A small gearbox turns the light ring of a toy quadcopter. Its lower half, the carrier, holds everything up to the plane of the axes; this part closes it. Datum: middle of the output axle, x to the tail, y along the axle, z up.

- Pins, 1 x 8 mm along y, centred at (-17.1, -4.6), (-9.9, -2.2) and (10.6, 1.3). A fork on the carrier flanks the last one beyond y = 4, up to z = 0.8.
- Output hub: 6.35 mm, y = -5.7 to 3.8.
- Motor: 6 mm can at x = -24.3, y = -3.3 to 8.7; it warms up and must not turn. A dab of glue holds it in the carrier.
- Gears on the first two pins and the hub: tip radii 5.6, 5.6 and 8.3 mm; y = -7 to -2.2, -4.6 to 0.2 and, with the lugs that meet the pawl, -2 to 2.2.
- Pawl on the third pin: a spring lifts its tail, x = 14.3 to 15.6; stop it at z = 1.2.
- Screws 1.4 x 5 at (-13.4, 3.6), (-6.5, -8) and (19.8, 1.3).
- Plugs hang down to z = 5.5.
- Peak tooth force 3.7 N. When 5 N pushes the ring backward at its rim, the pawl presses its pin with about 73 N, toward the tail and 30° down. 200,000 yearly.

The gears stand higher than the room under the plugs, so a closed lid is impossible. The cap is a frame, 4.8 mm high, open over the gears and roofed only over the motor.

Everything it holds is split at the plane of the axes, so each seat is a half round that opens downward and needs no slide. ABS, moulded with 1.05 mm walls, is enough for 3.7 N. The pawl's 73 N slants down into the carrier's half of the seats, but only 30° below its edge, so it bears evenly on just 60° of the pin, 0.5 mm wide: 36.5 N at each end of the pin, over 0.5 x 2.55 mm, is 29 MPa, and the carrier's ABS yields at about 40. The cap has only to keep that pin down. The pin seats are 0.98 mm for 1 mm pins, to grip them; if one strays wider, the closed ends of the carrier's half still keep its pin in. The motor's seat is 5.95 mm and clamps the can, with a saddle across it and a window over it that lets heat out. The squeeze of 0.05 mm is less than a moulding may stray, so it is the glue that surely keeps the can from turning. The hub's opening is 6.6 mm, so the hub turns free.

A short rib comes down to z = 1.2 and stops the pawl's tail. The boss round the pawl's pin is cut off at y = 3.9, clear of the carrier's fork.

Three lugs, 1.2 mm thick, take the screws. The rear hole is round and places the cap; the other two are slotted by 0.3 mm, so moulding shrinkage does not strain them.

The model, in CadQuery:

```python
"""Gear cap."""

import math
import cadquery as cq

SMALL_WALL = 1.05
DRAFT = 1
POST_DRAFT = 0.6
PLAY = 0.1  # as much as a moulding strays
CLEAR_D = 1.7
RING_MOTOR = (6, 12, 0.8, 4, 2.2)
CAN_GRIP = 0.05
MODULE = 0.3
PINION_TEETH, WHEEL_TEETH, OUTPUT_TEETH = 12, 36, 54
SECOND_X = -MODULE * (PINION_TEETH + OUTPUT_TEETH) / 2
FIRST_X = SECOND_X - MODULE * (PINION_TEETH + WHEEL_TEETH) / 2
DRIVE_X = FIRST_X - MODULE * (PINION_TEETH + WHEEL_TEETH) / 2
WHEEL_FACE = 1.5
PINION_FACE = 3
THRUST_T = 0.3
FIRST_Y, SECOND_Y, DRIVE_Y = -6.7, -4.3, -3.3  # outer faces of the wheels; front of the motor
PIN_L = 8
PIN_SEAT_D = 0.98
OUTPUT_HUB_D, OUTPUT_HUB = 6.35, (-5.7, 3.8)
PAWL_X = 10.6
PAWL_Y = 1.3
PAWL_TAIL_H = 2.4
FORK_Y = 3.9
SPRING_X = 14
GEAR_ROOM = [(-27.7, -7.5), (-11, -7.5), (-11, -4.75), (9.1, -4.75), (9.1, -0.15), (16.2, -0.15), (16.2, 2.75), (-7.3, 2.75),
             (-7.3, 0.35), (-13, 0.35), (-13, -2.05), (-20.1, -2.05), (-20.1, -4.3), (-27.7, -4.3)]
MOTOR_ROOM = [(-27.7, DRIVE_Y), (-21.1, DRIVE_Y), (-21.1, 6), (-27.7, 6)]
CASE_WINDOWS = [(-26.8, -22, 0, 5.2)]  # at the motor
CRADLE_H = 4.8  # from the axle: the motor's cradle and the cap
SADDLE_Y = -1.4
SADDLE_T = 1.1
PIN_BOSS_W = 2.8
PIN_BOSS_H = 2
CASE_LUGS = [((-13.4, 3.6), -90), ((-6.5, -8), 90), ((19.8, PAWL_Y), 180)]  # each screw and the way to its wall; two flank the second gear
CASE_SCREWS, LUG_D, LUG_T, LUG_REACH = [at for at, _ in CASE_LUGS], 5, 1.2, 2


def polar(radius, angle):
    return radius * math.cos(math.radians(angle)), radius * math.sin(math.radians(angle))


def rectangle(x0, x1, y0, y1):
    return [(x0, y0), (x1, y0), (x1, y1), (x0, y1)]


def inset(points, by):
    """An anticlockwise outline with every side moved inward."""
    moved = []
    for before, here, after in zip(points[-1:] + points[:-1], points, points[1:] + points[:1]):
        a, b = [cq.Vector(p[1] - q[1], q[0] - p[0], 0).normalized() for p, q in ((before, here), (here, after))]
        shift = (a + b) * (by / (1 + a.dot(b)))
        moved.append((here[0] + shift.x, here[1] + shift.y))
    return moved


def drafted(points, z0, z1, by=0, angle=DRAFT):
    """A prism that narrows from z0 to z1."""
    lean = abs(z1 - z0) * math.tan(math.radians(angle))
    start = [(x, y, z0) for x, y in inset(points, by)]
    end = [(x, y, z1) for x, y in inset(points, by + lean)]
    sides = [[a, b, c, d] for a, b, c, d in zip(start, start[1:] + start[:1], end[1:] + end[:1], end)]
    faces = [cq.Face.makeFromWires(cq.Wire.makePolygon(outline, close=True)) for outline in [start, end, *sides]]
    return cq.Workplane(obj=cq.Solid.makeSolid(cq.Shell.makeShell(faces)))


def block(x0, x1, y0, y1, z0, z1):
    return cq.Workplane(origin=(x0, y0, z0)).box(x1 - x0, y1 - y0, z1 - z0, centered=False)


def along_y(x, z, y0, y1, d):
    """A round bar parallel to the axle."""
    return cq.Workplane(cq.Plane((x, y0, z), (0, 0, 1), (0, 1, 0))).circle(d / 2).extrude(y1 - y0)


GEAR_MIDDLE = (WHEEL_FACE + PINION_FACE - THRUST_T) / 2
PINS = [(FIRST_X, FIRST_Y + GEAR_MIDDLE), (SECOND_X, SECOND_Y + GEAR_MIDDLE), (PAWL_X, PAWL_Y)]


def case_room(depth):
    """The cap as a solid, `depth` under its skin; it is open over the gears."""
    gears = drafted(GEAR_ROOM, 0, CRADLE_H, depth - SMALL_WALL)
    return gears.union(drafted(MOTOR_ROOM, 0, CRADLE_H - depth, depth - SMALL_WALL))


def case_seats():
    """For the motor's can, which slides in from behind with its pinion, the output gear's hub and the three pins."""
    can, length = RING_MOTOR[:2]
    return [along_y(DRIVE_X, 0, DRIVE_Y + 0.2, DRIVE_Y + length, can - CAN_GRIP), along_y(DRIVE_X, 0, DRIVE_Y - 1.2, DRIVE_Y + 0.15, can - 1.2),
            along_y(0, 0, OUTPUT_HUB[0] - 0.5, OUTPUT_HUB[1] + 0.5, OUTPUT_HUB_D + 2.5 * PLAY),
            *[along_y(x, 0, y - PIN_L / 2 - 0.05, y + PIN_L / 2 + 0.05, PIN_SEAT_D) for x, y in PINS]]


# walls, seats and lugs
cap = case_room(0)
for x, y in PINS:
    cap = cap.union(drafted(rectangle(x - PIN_BOSS_W / 2, x + PIN_BOSS_W / 2, y - PIN_L / 2 - SMALL_WALL, y + PIN_L / 2 + SMALL_WALL), 0, PIN_BOSS_H))
for (x, y), angle in CASE_LUGS:
    dx, dy = polar(LUG_REACH / 2, angle)
    cap = cap.union(cq.Workplane(origin=(x + dx, y + dy, 0)).slot2D(LUG_REACH + LUG_D, LUG_D, angle).extrude(LUG_T))
cap = cap.cut(case_room(SMALL_WALL))
cap = cap.union(drafted(rectangle(MOTOR_ROOM[0][0] - 0.4, MOTOR_ROOM[1][0] + 0.4, SADDLE_Y - SADDLE_T / 2, SADDLE_Y + SADDLE_T / 2), CRADLE_H - SMALL_WALL / 2, 0, angle=POST_DRAFT))
for seat in case_seats():
    cap = cap.cut(seat)
for window in CASE_WINDOWS:
    cap = cap.cut(block(*window, CRADLE_H - SMALL_WALL - PLAY, CRADLE_H + PLAY).edges("|Z").fillet(1))

# the rear lug places the case; the others are slotted
cap = cap.cut(cq.Workplane().pushPoints(CASE_SCREWS[:-1]).slot2D(3 * PLAY + CLEAR_D, CLEAR_D).extrude(LUG_T))
cap = cap.cut(cq.Workplane().pushPoints(CASE_SCREWS[-1:]).circle(CLEAR_D / 2).extrude(LUG_T))

cap = cap.cut(block(PAWL_X - PIN_BOSS_W, PAWL_X + PIN_BOSS_W, FORK_Y, PAWL_Y + PIN_L, 0, CRADLE_H))
cap = cap.union(drafted(rectangle(SPRING_X + 0.3, GEAR_ROOM[5][0] + 0.4, PAWL_Y - 0.6, PAWL_Y + 0.6), CRADLE_H, PAWL_TAIL_H / 2))  # stop for the pawl's tail

result = cap
```
